Each arm of a drone plugs into the hub and is locked by this part, by hand and without tools, 400 a year. From the joint's face (z = 0, positive along the arm), the hub side has an external M44 x 1.5 thread back to z = -11 and a 46 mm neck that begins at z = -14; the arm side has a flange of 42 mm, 3 mm thick, with a rubber ring of 1.5 mm cord round it, then a 38 mm tube along which the part must slide. Full thrust bends the joint with 11.9 N m, shared with a 38 mm pilot inside, and rotors shake it at 29 to 48 Hz in drizzle.

The joint's faces meet on a narrow ring, 39.6 mm inside and 42 mm outside. To keep all of it seated without help from the pilot, the clamp must reach 4 x 11.9 N m x 0.021 m / (0.021² + 0.0198²) m² = 1,200 N. On an M44 thread that takes roughly 11 N m, more than a hand can give on a knurled grip 49 mm across. The 5 N m that a hand can give clamps with about 570 N, which keeps the flange seated up to just under half of full thrust. Beyond that one edge starts to lift, and the pilot must share the load. The real grip is to be tested, and so is whether the collar stays tight at full thrust.

A 2.5 mm lip with a 38.5 mm bore slides along the tube and bears on the back of the flange. The thread then covers all 11 mm on the hub side, about seven turns. At 18 mm long, the collar ends 1.5 mm short of the neck.

Behind the thread, a 44.4 mm recess leaves 1.2 mm round the flange for the 1.5 mm rubber ring. The squeezed ring drags on the collar and keeps vibration from turning it.

The collar is turned from 7075 bar, whose hard thread stands frequent use, and anodised.

The model, in OpenSCAD:

```openscad
// Collar.

$fn = 96;

TUBE_D = 38;
FLANGE_T = 3;
COLLAR_D = 49;
COLLAR_L = 18;
COLLAR_LIP = 2.5;
THREAD_D = 44;
RELIEF_L = 3;

COLLAR_END = FLANGE_T + COLLAR_LIP;
COLLAR_MOUTH = COLLAR_END - COLLAR_L;
COLLAR_BORE = TUBE_D + 0.5;
COLLAR_RELIEF = THREAD_D + 0.4;

// A sleeve along z, through [diameter, z] points.
module turned(points) {
    rotate_extrude()
        polygon([for (p = points) [p[0] / 2, p[1]]]);
}

// knurled outside
turned([
    [THREAD_D, COLLAR_MOUTH],
    [COLLAR_D - 2, COLLAR_MOUTH],
    [COLLAR_D, COLLAR_MOUTH + 1],
    [COLLAR_D, COLLAR_END - 2],
    [COLLAR_D - 4, COLLAR_END],
    [COLLAR_BORE, COLLAR_END],
    [COLLAR_BORE, FLANGE_T],
    [COLLAR_RELIEF, FLANGE_T],
    [COLLAR_RELIEF, FLANGE_T - RELIEF_L],
    [THREAD_D, FLANGE_T - RELIEF_L]
]);
```
